Under a robot's belly a camera head turns in a round opening. A trim ring is wanted that covers the opening's edge and presses the belly evenly against a foam seal above it. Datum: the pan axis and the belly's outer face, in mm.

- Opening: 206 across. A disc of 200 turns in it and reaches 5 below the belly.
- Four M4 screws on a 223 circle, at 45°, pass up through the belly into nuts in the chassis, whose underside is 7 above the datum.
- At full tilt the head sweeps past 13 below the belly, also directly under the ring.
- Nothing else stands within 270 across.
- Dripping water; only the foam's squeeze and the ring's own weight load it.
- Make 40 a year.

The head sets the height: it passes 13 mm below the belly, so the ring is 12 mm deep. That also hides the edge of the turning disc, which reaches down 5 mm.

The bore matches the 206 mm opening and keeps 3 mm from the disc. Outside, the ring tapers from 244 mm at the belly to 236 mm below, with its lower edges rounded to 1.5 mm.

The screw heads must not stand out in the head's path. They sit in recesses 8.5 mm wide and 5 mm deep, with 7 mm of plastic above to clamp. At the lower face the rounding leaves a wall of only about 1 mm beside each recess.

Loads are slight, so PA12 is enough. It is sintered and painted. Turning a ring this wide from metal would waste most of the blank.

The part in build123d (millimetres):

```python
"""Collar, about the pan axis as z. The belly's outer face, the keel in SECTION, lies at z = -220; the ring reaches down from it to -232."""

import math
from build123d import *

Z = Vector(0, 0, 1)
CUT = Mode.SUBTRACT
CLEAR = {2.5: 2.9, 3: 3.4, 4: 4.5, 5: 5.5, 6: 6.6, 8: 9}


def circle_of(d, count, z=0, first=45):
    return [(d / 2 * math.cos(math.radians(first + 360 * k / count)), d / 2 * math.sin(math.radians(first + 360 * k / count)), z) for k in range(count)]


PAN_Y = -8
SECTION = [(148, -41), (156, -45), (165, -122), (143, -208), (132, -220)]  # top, shoulder, belt, chine, keel
COLLAR_D, COLLAR_Z, NECK_HOLE = (244, 236), -232, 206
COLLAR_SCREWS = [(x, PAN_Y + y, z) for x, y, z in circle_of(223, 4, -227)]


def facing(at, way, across=None):
    return Plane(origin=Vector(at), x_dir=across, z_dir=way).location if across else Plane(origin=Vector(at), z_dir=way).location


def outline(corners):
    """A sketch from corners (x, y) or (x, y, radius)."""
    area = sum(a[0] * b[1] - b[0] * a[1] for a, b in zip(corners, [*corners[1:], corners[0]]))
    corners, edges = list(corners)[::1 if area > 0 else -1], []
    arcs = []
    for k, corner in enumerate(corners):
        before, at, after = (Vector(*corners[n % len(corners)][:2]) for n in (k - 1, k, k + 1))
        u, v, r = (before - at).normalized(), (after - at).normalized(), (*corner, 0)[2]
        half = math.radians(u.get_angle(v)) / 2
        arcs.append([at + u * r / math.tan(half), at + (u + v).normalized() * r * (1 / math.sin(half) - 1), at + v * r / math.tan(half)] if r else [at])
    for arc, following in zip(arcs, [*arcs[1:], arcs[0]]):
        edges += [Edge.make_three_point_arc(*arc)] if len(arc) > 1 else []
        edges += [Edge.make_line(arc[-1], following[0])] if (arc[-1] - following[0]).length > 1e-6 else []
    return Sketch([Face(Wire(edges))])


def rod(spots, way, d, length, mode=Mode.ADD):
    with Locations(*[facing(at, way) for at in spots]):
        return Cylinder(d / 2, length, align=(Align.CENTER, Align.CENTER, Align.MIN), mode=mode)


def spin(points, mode=Mode.ADD):
    """Points (diameter, z) revolved about z."""
    return revolve(Plane.XZ * outline([(d / 2, z) for d, z in points]), Axis.Z, mode=mode)


top = SECTION[4][1]
screws = [(x, y - PAN_Y, z) for x, y, z in COLLAR_SCREWS]
with BuildPart() as collar:
    spin([(NECK_HOLE, top), (COLLAR_D[0], top), (COLLAR_D[1], COLLAR_Z), (NECK_HOLE, COLLAR_Z)])
    fillet(collar.edges().group_by(Axis.Z)[0], 1.5)
    rod(screws, -Z, 8.5, 6, CUT)
    rod(screws, Z, CLEAR[4], 8, CUT)

result = collar.part
```
